- Steadies the outer barrel of an upright two-barrel fuse. At the lower end it also carries the fuse, about 13 kg.
- Datum: on the fuse's centre plane, level with the tops of two support tubes. X across, Y towards the fuse's near end, Z out.
- Tubes: 12 mm, at X ±50, Y 36, with M8 bolts from outside.
- Outer ferrule: 76.2 mm, axis along Y at Z 44. Its rim flares to 82.5 mm and has to rest at Y −22.
- The fuse ends at Y 51; an indicator may stick out to Y 56.
- The inner barrel, with the same ferrule, passes through along Z when the fuse is changed.
- Sideways wind: 70 N.
- Outdoors, live at 38 kV; 1,000 a year.

A barrel must pass right through, so the yoke is a U, open towards mid-span. Its 8 mm thick bridge starts at Y 59, clear of the fuse and a tripped indicator.

Two fingers stand 77.5 mm apart and leave 0.65 mm on each side of the ferrule. They run parallel to Z 58, past the ferrule's axis, then splay to 109 mm to catch a fuse swinging on tongs. They begin at Y −17, because the 82.5 mm flare couldn't pass between them.

A 5 mm lug on each finger reaches to Y −22 and carries the flare. Its ends are ramped at 30° for the flare to ride over it. The splay starts at Z 58 because the outer ramp does. From Z 50 it would cut the ramp back beyond the flare's reach, so the rim would first meet the lug at Z 50, where it is already 4.6 mm high. A fuse held more than about 2 mm too low would jam there on the way in. The fingers reach Z 84, because ending them at Z 76 would steepen the splay from 31° to 41°.

The fingers are 4 mm thick with a rib along one edge. Even without the rib, 70 N at 44 mm gives only 30 MPa.

Thin fingers, ribs and lugs suit investment casting in phosphor bronze, which needs only two 9 mm holes drilled afterwards. Live edges round the bridge are rounded.

The model, in FreeCAD:

```python
"""Yoke."""

import math

import FreeCAD as App
import Part
from FreeCAD import Vector

CAST_EDGE = 1.5
CAST_FILLET = 3
M8 = 8
CLEAR = {M8: 9}
BOSS_TOP = 32
SPACER_X = 50
SPACER_Y = 36
SPACERS = [(-SPACER_X, SPACER_Y), (SPACER_X, SPACER_Y)]
BARREL_H, BARREL_PITCH = 92.5, 91.5
SPACER_L = 108
YOKE_W, YOKE_GAP, YOKE_T, YOKE_R = 117, 77.5, 8, 22
YOKE_START, BRIDGE_FROM, BRIDGE_TO = -17, 59, 77
FINGER_T, FINGER_W, FINGER_KNEE, FINGER_L, TIP_W, RIB_T = 4, 38, 58, 84, 17, 7  # the knee is level with the foot of the lug's outer ramp
REST_L, REST_W, REST_H, REST_RAMP = 28, 5, 5, 30  # a ramped lug on each finger carries the flare of the outer ferrule
YOKE_H = BOSS_TOP + SPACER_L
REST_Z = BARREL_H + BARREL_PITCH - YOKE_H


def prism(points, direction):
    """Extrude the closed polygon through the points."""
    return Part.Face(Part.makePolygon(points + points[:1])).extrude(direction)


def finger_face():
    """The side of a finger that guides the fuse, from its tip to its root."""
    inner, outer = YOKE_GAP / 2, YOKE_W / 2
    return [(outer, FINGER_L), (outer - FINGER_T, FINGER_L), (inner, FINGER_KNEE), (inner, 0), (outer, 0)]


def yoke_casting():
    back, outer, top = YOKE_GAP / 2 + FINGER_T, YOKE_W / 2, YOKE_START + FINGER_W
    side = [Vector(x, YOKE_START, z) for x, z in finger_face()]

    # lug
    ramp = REST_H / math.tan(math.radians(REST_RAMP))
    lug = prism([Vector(YOKE_GAP / 2, YOKE_START, REST_Z - REST_L / 2),
                 Vector(YOKE_GAP / 2, YOKE_START, REST_Z + REST_L / 2),
                 Vector(YOKE_GAP / 2, YOKE_START - REST_H, REST_Z + REST_L / 2 - ramp),
                 Vector(YOKE_GAP / 2, YOKE_START - REST_H, REST_Z - REST_L / 2 + ramp)],
                Vector(REST_W, 0, 0))
    lug = lug.common(prism(side, Vector(0, -REST_H, 0)))

    inside = [(outer, YOKE_T), (back, YOKE_T), (back, FINGER_KNEE - 3), (outer, FINGER_L - 3)]
    finger = prism(side + [Vector(x, YOKE_START, z) for x, z in inside], Vector(0, FINGER_W, 0))
    finger = finger.makeFillet(CAST_FILLET, [
        e for e in finger.Edges
        if abs(e.CenterOfMass.x - back) < 0.01 and abs(e.CenterOfMass.y - YOKE_START - FINGER_W / 2) < 0.01])

    # rib
    rib = prism(side, Vector(0, RIB_T, 0))
    finger = finger.multiFuse([lug, rib]).removeSplitter()
    finger = finger.makeFillet(2, [
        e for e in finger.Edges
        if abs(e.CenterOfMass.y - YOKE_START - RIB_T) < 0.01 and e.CenterOfMass.x < outer - 0.01])
    corner = Vector(YOKE_GAP / 2 + REST_W, YOKE_START, REST_Z)
    finger = finger.makeFillet(1, [e for e in finger.Edges if (e.CenterOfMass - corner).Length < 0.01])

    # slope from the knee to the narrow tip
    run, rise = FINGER_W - TIP_W, FINGER_L - FINGER_KNEE
    slope = prism([Vector(0, top + run, FINGER_KNEE - rise),
                   Vector(0, top - 2 * run, FINGER_KNEE + 2 * rise),
                   Vector(0, top + run, FINGER_KNEE + 2 * rise)],
                  Vector(YOKE_W, 0, 0))
    finger = finger.cut(slope)

    # bridge
    bow = Part.makeBox(YOKE_W, BRIDGE_TO - top, YOKE_T, Vector(-outer, top, 0))
    bow = bow.makeFillet(YOKE_R, [
        e for e in bow.Edges
        if abs(e.CenterOfMass.z - YOKE_T / 2) < 0.01 and abs(e.CenterOfMass.y - BRIDGE_TO) < 0.01])
    gap = Part.makeBox(YOKE_GAP, BRIDGE_FROM, YOKE_T, Vector(-YOKE_GAP / 2, 0, 0))
    gap = gap.makeFillet(8, [
        e for e in gap.Edges
        if abs(e.CenterOfMass.z - YOKE_T / 2) < 0.01 and abs(e.CenterOfMass.y - BRIDGE_FROM) < 0.01])
    bow = bow.cut(gap)
    bow = bow.makeFillet(CAST_EDGE, [
        e for e in bow.Edges
        if abs(e.CenterOfMass.z - YOKE_T / 2) > 1 and e.CenterOfMass.y > top + 1])

    return bow.multiFuse([finger, finger.mirror(Vector(0, 0, 0), Vector(1, 0, 0))]).removeSplitter()


yoke = yoke_casting()
for x, y in SPACERS:
    yoke = yoke.cut(Part.makeCylinder(CLEAR[M8] / 2, YOKE_T + 2, Vector(x, y, -1)))

result = yoke
Part.show(result)
```
